- One of six legs that carry a camera head on a car roof; each ends in a magnet foot.
- Datum: the axis of the M8 bolt at the inner end, on which the leg swivels before it is tightened.
- The base plate lies on top of the leg and reaches 8 mm beyond the bolt. Other legs pivot 44 mm to either side.
- The foot hangs on an M6 screw 150 mm from the datum, between a 13 mm washer above and a 12 mm spacer below.
- The roof pushes up with as much as 16 N at the foot.
- Roofs are crowned: the foot must be able to move 3 mm up or down, for no more than 25 N.
- Wet and dusty outdoors.
- 1,200 a year.

This leg is a spring as much as a support, so its thickness follows from the 3 mm of crown. In 2.5 mm steel, 25 mm wide and bending from the plate's edge at 142 mm, it gives 3EI/L³ = 7 N/mm. Three millimetres then take 21 N. A 4 mm sheet would be four times as stiff, far beyond the 25 N allowed.

Crown and load together make 37 N. Over 142 mm and a section modulus of 26 mm³ that is 202 MPa, so S355 springs back.

The outline is a plain slot shape with round ends, 175 mm long overall. It is laser cut with an 8.5 mm and a 6.6 mm hole, then powder coated. It needs no bend, so the same piece fits all six places.

The model, in CadQuery:

```python
"""Flat leg."""

import cadquery as cq

SHEET = 2.5
M6_CLEAR = 6.6
M8_CLEAR = 8.5
LEG_W = 25
FLAT_LEG = 150


def make_flat_leg():
    return (
        cq.Workplane("XY")
        .moveTo(FLAT_LEG / 2, 0)
        .slot2D(FLAT_LEG + LEG_W, LEG_W)
        .moveTo(0, 0)
        .circle(M8_CLEAR / 2)
        .moveTo(FLAT_LEG, 0)
        .circle(M6_CLEAR / 2)
        .extrude(SHEET)
    )


result = make_flat_leg()
```
